- Upright of a free-standing operator station with a touch screen.
- Heights from the floor: top of the base plate 10 mm, underside of the screen's carrying plate 983.5 mm. That plate is 170 x 84 mm, with M5 screws from below at ±68 mm across and ±22 mm front to back, whose heads need room beside the post.
- An 8 mm lead comes down from the screen and leaves at the back, 60 mm above the floor, through a grommet for a 20 mm hole.
- Worst load: 110 N pushed level at 1,444 mm height, from any side. Screen and housing weigh about 18 kg.
- The screen should not wobble under a finger.
- Hall floor, wet cleaning. 40 stations a year.

The post must carry a push and hide a lead, so it is a steel box tube, sawn to 973.5 mm and welded between the two plates. The section is 100 x 75 mm with a 3 mm wall. At 100 mm wide it leaves 18 mm from its side to each M5 screw's centre, enough for head and key.

The push bends it hardest at the foot: 110 N x 1.434 m = 158 N m. About its weaker axis the section modulus there, less the drain notch, is some 22,500 mm³, which gives 7 MPa. Stiffness matters more here: the post alone gives about 0.5 mm at the point of push.

The lead's 20 mm hole is in the back, 50 mm above the tube's lower end. It weakens a section that is stressed to only a few per cent of its strength.

The base plate shuts the post's foot. Without a drain, cleaning water that gets past the grommet can stand 40 mm deep, up to the hole's lower edge, and rust the tube from inside. So the back wall has a notch at its lower end, 10 mm wide and 8 mm high, which the weld leaves open.

The part in OpenSCAD (millimetres):

```openscad
// Post. z = 0 is the tube's lower end, on the base plate, 10 above the floor; +y is the back.

$fn = 96;

PLATE = 10;
TUBE_R = 6;
TUBE_WALL = 3;
MONITOR_Z = 1217;
MONITOR = [560, 455, 110];
POST = [100, 75];
POST_HEAD = [170, 84, 6];
STATION_LEAD_HOLE = 20;
STATION_LEAD_Z = 60;
DRAIN = [10, 8];  // width and height of the notch at the foot, which the weld leaves open
POST_L = MONITOR_Z - MONITOR[1] / 2 - POST_HEAD[2] - PLATE;
eps = 0.01;

module rounded_rectangle(w, h, r) {
    offset(r = r)
        square([w - 2 * r, h - 2 * r], center = true);
}

module box_tube(w, h, length) {
    linear_extrude(length)
        difference() {
            rounded_rectangle(w, h, TUBE_R);
            rounded_rectangle(w - 2 * TUBE_WALL, h - 2 * TUBE_WALL, TUBE_R - TUBE_WALL);
        }
}

module post() {
    difference() {
        box_tube(POST[0], POST[1], POST_L);

        // station lead hole, through the back wall
        translate([0, POST[1] / 2 + eps, STATION_LEAD_Z - PLATE])
            rotate([90, 0, 0])
                cylinder(d = STATION_LEAD_HOLE, h = TUBE_WALL + 2 * eps);

        // half of the box lies below the tube's end
        translate([0, POST[1] / 2, 0])
            cube([DRAIN[0], 4 * TUBE_WALL, 2 * DRAIN[1]], center = true);
    }
}

post();
```
